A quarter turn of a handle lifts the cutter of a glass scriber for its return stroke. This hub carries the handle and turns the motion into lift. Heights count from the top of the disc below, which does not turn; angles from the cut line.

- Four 5 mm steel balls stand 1.2 mm out of the disc at 60, 120, 240 and 300°, 13 mm from the axis.
- Handle along the cut, either way: hub 0.2 mm above the disc. Across it: 0.7 mm higher. Both positions hold themselves.
- The disc's pivot, 7.97 mm in diameter, reaches 14.5 mm.
- The spindle hangs from a 9 mm washer, underside at 15.2 mm when low.
- The handle's 25 mm foot sits at 8.2 mm, with M3 threads 8.7 mm either side of the axis, across the grip. Its central pocket is 10.4 mm wide, with a 0.5 mm chamfer at the mouth that clears the nose's root.
- Spring load: up to 60 N. Hand force: at most 20 N, 50 mm out.
- 100 cycles daily, 300 hubs yearly.

Lift and detent both come from drilled pockets in the underside, which cost less than milled ramps. Four let the balls in by 1.0 mm, and four more, a quarter turn away, by 0.3 mm. The difference is the 0.7 mm lift. The uneven ball spacing matters: between quarter turns, at least two opposite balls stay on the flat face, so the hub cannot drop early.

A 118° drill point leaves walls at 31°. With friction of 0.15 the turn takes 60 x tan(31° + 8.5°) x 13 / 50 = 13 N.

Two balls may carry 30 N each. Their contact pressure is 0.388 x ∛(30 x 207,000² / 2.5²) = 2,300 N/mm², which would dent soft stainless. I therefore turn and drill 420, harden it and grind it.

The 8 mm bore runs through the 8 mm disc and a 7 mm nose, a long guide against tilting. The nose ends 0.7 mm above the pivot, so the washer rests on the hub. Counterbores 4 mm deep sink the handle's screw heads clear of the disc below.

The part in FreeCAD (millimetres):

```python
"""Upper hub. Origin: on the axis, in the hub's underside, 0.2 mm above the top of the disc when low. The grip runs along x."""

import math

import FreeCAD as App
import Part
from FreeCAD import Vector

BREAK = 0.3  # broken edges
HUB_D = 34
UPPER_HUB_T, CONE_H, CONE_D = 8, 4, 25.5
PIVOT_D = 8
NOSE_D = 10
NOSE_H = 7
NOSE_ROOT = 0.5
BALL_D = 5
BALL_TRACK = 13
BALL_ANGLES = (60, 120, 240, 300)  # in two pairs, so that only each half turn finds the deep pockets
LIFT, DETENT, POINT = 0.7, 0.3, 118  # the pockets are drill points
BALL_TO_APEX = BALL_D / 2 / math.sin(math.radians(POINT / 2))
GRIP_HOLES = [(0, side * 8.7) for side in (-1, 1)]
GRIP_CLEAR, GRIP_CBORE, GRIP_CBORE_DEEP = 3.4, 6, 4


def ball_places(turn=0):
    return [(BALL_TRACK * math.cos(math.radians(a + turn)), BALL_TRACK * math.sin(math.radians(a + turn))) for a in BALL_ANGLES]


CAM_POCKETS = [(ball_places(turn), sunk + BALL_TO_APEX - BALL_D / 2) for turn, sunk in ((0, LIFT + DETENT), (90, DETENT))]

# Half section, from the top of the nose root round to its foot
outline = Part.makePolygon([
    Vector(NOSE_D / 2, 0, UPPER_HUB_T + NOSE_ROOT),
    Vector(NOSE_D / 2, 0, UPPER_HUB_T + NOSE_H),
    Vector(PIVOT_D / 2, 0, UPPER_HUB_T + NOSE_H),
    Vector(PIVOT_D / 2, 0, BREAK),
    Vector(PIVOT_D / 2 + BREAK, 0, 0),
    Vector(HUB_D / 2 - BREAK, 0, 0),
    Vector(HUB_D / 2, 0, BREAK),
    Vector(HUB_D / 2, 0, UPPER_HUB_T - CONE_H),
    Vector(CONE_D / 2, 0, UPPER_HUB_T),
    Vector(NOSE_D / 2 + NOSE_ROOT, 0, UPPER_HUB_T),
])
root_mid = NOSE_ROOT * (1 - math.cos(math.radians(45)))
root = Part.Arc(
    Vector(NOSE_D / 2 + NOSE_ROOT, 0, UPPER_HUB_T),
    Vector(NOSE_D / 2 + root_mid, 0, UPPER_HUB_T + root_mid),
    Vector(NOSE_D / 2, 0, UPPER_HUB_T + NOSE_ROOT),
).toShape()
profile = Part.Face(Part.Wire(outline.Edges + [root]))
hub = profile.revolve(Vector(0, 0, 0), Vector(0, 0, 1), 360)

for x, y in GRIP_HOLES:
    hub = hub.cut(Part.makeCylinder(GRIP_CBORE / 2, GRIP_CBORE_DEEP, Vector(x, y, 0)))
    hub = hub.cut(Part.makeCylinder(GRIP_CLEAR / 2, UPPER_HUB_T + 1, Vector(x, y, 0)))

for places, depth in CAM_POCKETS:
    for x, y in places:
        hub = hub.cut(Part.makeCone(depth * math.tan(math.radians(POINT / 2)), 0, depth, Vector(x, y, 0)))

result = hub
Part.show(result)
```
